- Turns the swing of a brake lever into a push on a brake shoe.
- Datum: the lever's rear face, with the brake at rest; heights are to the front.
- Lever: 5 mm steel plate with a 22 mm bore. It must turn with this part.
- Fixed steel stud through the middle: Tr 16 x 12 (P4), three starts, greased.
- Shoe: its front face lies at -1.2 mm. It has a greased 120° conical cup, 21 mm at the mouth and 17.4 mm at the bottom, and tilts slightly as the pads wear.
- Contact is wanted after 6 degrees of swing, which is 0.2 mm of advance.
- Push: up to an estimated 1.5 kN.
- A cover's inner face lies at 10.3 mm.
- Yearly need: 1,000.

The part slides under load on a steel stud and in a steel cup, so it is brass, turned from bar with thread, seat and nose in one chucking to keep them true to each other.

The shoe tilts, so the nose is a ball of 19 mm radius. On a 120° cone it touches along a circle of 19 mm diameter, inside the cup's 17.4 to 21 mm, and the circle stays there as the shoe leans. The nose reaches 2.5 mm behind the lever and its ball is placed to leave the 0.2 mm asked.

The seat is 22.05 mm, pressed into the lever's bore, with a 28 mm flange in front as a stop. The flange ends at 9 mm, 1.3 mm short of the cover.

With 11.5 mm of length the thread flanks carry 1,500 N on roughly 250 mm², about 6 MPa, which suits greased brass.

The part in FreeCAD (millimetres):

```python
"""Brake nut."""

from math import cos, radians, sin, tan
import FreeCAD as App
import Part
from FreeCAD import Vector

PLATE_T = 6
FRAME_Y = -7.5
DISC_T = 3
BRAKE_NUT_D = 28
BRAKE_NUT_T = 9
BRAKE_SEAT_D = 22
BRAKE_D, BRAKE_LEAD, BRAKE_PITCH, FLANK, TIP_GAP, THREAD_PLAY = 16, 12, 4, 15, 0.25, 0.12  # Tr 16 x 12 (P4), ISO 2904, greased
FRONT_PAD_T = 2
REAR_PAD_T = 6
BRAKE_SHOE_T = 3
BRAKE_SHOE_GAP = 1.2
NOSE_R = 19
NOSE_L = 2.5
CUP_D = 21
CUP_ANGLE = 120
LEVER_T = 5
LEVER_SWING = (-3, 6)
FRAME_FRONT = FRAME_Y - PLATE_T
DISC_Y, NOSE_GAP = FRAME_FRONT - REAR_PAD_T, BRAKE_LEAD * LEVER_SWING[1] / 360
BRAKE_SHOE_Y = DISC_Y - DISC_T - FRONT_PAD_T
NUT_Y = BRAKE_SHOE_Y - BRAKE_SHOE_T - BRAKE_SHOE_GAP
NOSE_Z = (NOSE_R - CUP_D / 2 * cos(radians(CUP_ANGLE / 2))) / sin(radians(CUP_ANGLE / 2)) + NOSE_GAP - BRAKE_SHOE_GAP  # the ball's centre
THREAD_R, THREAD_H = (BRAKE_D - BRAKE_PITCH / 2) / 2, BRAKE_PITCH / 4 + TIP_GAP  # pitch radius, and from there to a groove's root
BRAKE_NUT_BORE = BRAKE_D - BRAKE_PITCH
NUT_GROOVE_Z = NUT_Y - FRAME_FRONT + BRAKE_PITCH / 2


def brake_grooves(z):
    """The three starts of the brake's thread, sunk outward; one groove crosses +x at z."""
    half = lambda depth: (BRAKE_PITCH + THREAD_PLAY) / 4 - depth * tan(radians(FLANK))
    points = [Vector(THREAD_R + depth, 0, up * half(depth)) for depth, up in ((THREAD_H, -1), (THREAD_H, 1), (-THREAD_H, 1), (-THREAD_H, -1))]
    helix = Part.makeHelix(BRAKE_LEAD, BRAKE_LEAD, THREAD_R)
    sweep = Part.BRepOffsetAPI.MakePipeShell(Part.Wire(helix))
    sweep.setBiNormalMode(Vector(0, 0, 1))
    sweep.add(Part.makePolygon(points + points[:1]))
    sweep.build()
    sweep.makeSolid()
    groove = sweep.shape()
    return [groove.translated(Vector(0, 0, z % BRAKE_PITCH + k * BRAKE_PITCH)) for k in range(-4, 2)]


def brake_nut_blank():
    """The lever starts at z = 0; the ball nose behind it presses on the brake shoe."""
    ball = Part.makeSphere(NOSE_R, Vector(0, 0, NOSE_Z))
    flange = Part.makeCylinder(BRAKE_NUT_D / 2, BRAKE_NUT_T - LEVER_T, Vector(0, 0, LEVER_T))
    rim = [edge for edge in flange.Edges if edge.BoundBox.ZMin > BRAKE_NUT_T - 0.1]
    flange = flange.makeChamfer(0.5, rim)
    seat = Part.makeCylinder((BRAKE_SEAT_D + 0.05) / 2, NOSE_L + LEVER_T, Vector(0, 0, -NOSE_L))
    bore = Part.makeCylinder(BRAKE_NUT_BORE / 2, NOSE_L + BRAKE_NUT_T + 2, Vector(0, 0, -NOSE_L - 1))
    return seat.common(ball).fuse(flange).cut(bore)


nut = brake_nut_blank()
for groove in brake_grooves(NUT_GROOVE_Z):
    nut = nut.cut(groove)

result = nut.removeSplitter()
Part.show(result)
```
